Two upright plates carry the rotary knives of a tape slitter, and they need a common foot on the machine's deck. Zero is the middle of the knives on the tape's centre line; y runs to the rear.

- The plates are 48 mm wide and 10 mm thick, centred at y ±32. Each has two M5 threads, 14 mm deep, in its lower end at x ±14.
- Their lower ends belong 110 mm below the tape, and the deck lies 120 mm below it.
- The deck has M6 threads at x ±14, y -54 and y 74.
- Behind the rear plate hang a gear case and a motor plate, back to y 64. The motor behind them starts 39 mm above the foot's top.
- The whole unit weighs about 3 kg; cutting forces are a few newtons.
- The unit must lift off the deck in one piece. 60 needed yearly.

Heights leave 10 mm between deck and plates, so the foot is a flat 10 mm plate. I make it of 6061-T6, milled in two set-ups and anodised. It is as wide as the uprights, 48 mm.

The uprights are screwed from below, which keeps their faces free. Four M5 heads sink 5.5 mm into the underside, leaving 4.5 mm of metal under each; that is ample for a 3 kg unit. An M5 x 16 screw then reaches 11.5 mm into the upright.

The deck screws have to lie outside the uprights and the motor plate. In front, y -54 is clear of the plate. At the rear they sit at y 74, behind the motor plate, so the foot is 150 mm long and offset 10 mm to the rear. The motor covers them from 39 mm up, so they are best tightened before it is fitted. They can still be undone under it: the 28 mm short arm of a 5 mm key over a 6 mm head needs 34 mm, so it goes in until the head has risen 5 mm. An M6 x 20 stands 10 mm deep in the deck; fingers turn the loosened screw the rest of the way, and the unit lifts off with its motor on.

Plain 6.6 mm holes leave 0.3 mm for lining up by hand.

The model, in FreeCAD:

```python
"""Slitter foot. x and y are the brief's; z = 0 is its underside, on the deck, 120 below the tape."""

import FreeCAD as App
import Part
from FreeCAD import Vector

DOWN = Vector(0, 0, -1)
CLEAR = {3: 3.4, 4: 4.5, 5: 5.5, 6: 6.6, 8: 9, 10: 11}
COUNTERBORE = {3: 6.5, 4: 8, 5: 9.5, 6: 11, 8: 14.5, 10: 17.5}
SUNK = 0.5  # a cap head lies so far under the face


def pair(x, y=0, z=0):
    return [Vector(-x, y, z), Vector(x, y, z)]


def four(x, y, z=0):
    return pair(x, -y, z) + pair(x, y, z)


SLITTER_W = 48
SLITTER_T = 10
SLITTER_GAP = 54
SLITTER_FOOT_D, SLITTER_FOOT_T, SLITTER_FOOT_Y, SLITTER_FOOT_SCREWS, SLITTER_SCREW_X = 150, 10, 10, four(14, 64), 14


def drilled(shape, d, points, out, depth):
    """Holes into the face that looks toward out."""
    return shape.cut([Part.makeCylinder(d / 2, depth, p, -out) for p in points])


def counterbored(shape, m, points, out, through, sink=None):
    shape = drilled(shape, CLEAR[m], points, out, through)
    return drilled(shape, COUNTERBORE[m], points, out, sink or m + SUNK)


def shifted(points, x=0, y=0, z=0):
    return [p + Vector(x, y, z) for p in points]


SLITTER_PLATE_Y = (SLITTER_GAP + SLITTER_T) / 2
SLITTER_PLATE_SCREWS = four(SLITTER_SCREW_X, SLITTER_PLATE_Y)

foot = Part.makeBox(SLITTER_W, SLITTER_FOOT_D, SLITTER_FOOT_T,
                    Vector(-SLITTER_W / 2, SLITTER_FOOT_Y - SLITTER_FOOT_D / 2, 0))
foot = counterbored(foot, 5, SLITTER_PLATE_SCREWS, DOWN, SLITTER_FOOT_T)
foot = drilled(foot, CLEAR[6], shifted(SLITTER_FOOT_SCREWS, y=SLITTER_FOOT_Y), DOWN, SLITTER_FOOT_T)

result = foot
Part.show(result)
```
